- A piston pump on top of a one-litre reagent bottle draws its liquid through this part, from as near the bottle's floor as practical.
- Upper end: a plain vertical nipple below a hexagon. From the hexagon's lower face, the datum, the nipple is 5.3 mm across for 9 mm, then tapers to 4.4 mm at 11 mm.
- Lower end: the bottle's flat floor lies 220 mm below the datum. Contact with the floor must not shut off the flow.
- The nipple's axis is 8.9 mm from the bottle's axis. The part passes through the bottle's neck, a 38 mm round opening centred on the bottle.
- Flow is 0.66 mL/s upward. The joint must not draw air at 0.02 bar of suction.
- Users push it on and pull it off by hand.
- It stands permanently in aqueous acid or alkali up to 1 mol/L, and is rinsed with ethanol, at 10 to 30 °C.
- Yearly need: 2,000.

A length of standard tubing does this job, and needs only two saw cuts. FEP is chosen because it stays in the titrant all the time and resists acids, alkalis and ethanol.

The tube is 6 mm outside and 5 mm inside. On the 5.3 mm nipple its bore stretches by 0.3 / 5 = 6%, which grips and seals without a clamp and can still be pushed on by hand. The suction to be held is small: a 220 mm column of water makes 2.2 kPa.

In the 19.6 mm² bore the liquid rises at only 660 / 19.6 = 34 mm/s.

The length is 216 mm on the axis. The foot is cut at 30°, so its lowest point lies 1.7 mm further down, about 2.4 mm above the floor. If a bottle is a little shallow, only that point touches and the rest of the mouth stays open. A square end could seal itself against the glass.

CAD program (CadQuery, mm):

```python
"""Filling tube, upright; z = 0 is its foot on the axis, 216 mm below the brief's datum."""

from math import radians, tan
import cadquery as cq

TUBE_WALL = 0.5
FILL_D, FILL_L, SLANT = 6, 216, 30  # ends 2 mm over the bottle's floor

rise = FILL_D * tan(radians(SLANT))

pipe = (
    cq.Workplane("XY", origin=(0, 0, -FILL_D))
    .circle(FILL_D / 2)
    .circle(FILL_D / 2 - TUBE_WALL)
    .extrude(FILL_L + FILL_D)
)

# the slant keeps it from sealing on the floor
below = (
    cq.Workplane("XZ")
    .polyline([(-FILL_D, -rise), (FILL_D, rise), (FILL_D, -2 * FILL_D), (-FILL_D, -2 * FILL_D)])
    .close()
    .extrude(FILL_D, both=True)
)

result = pipe.cut(below)
```
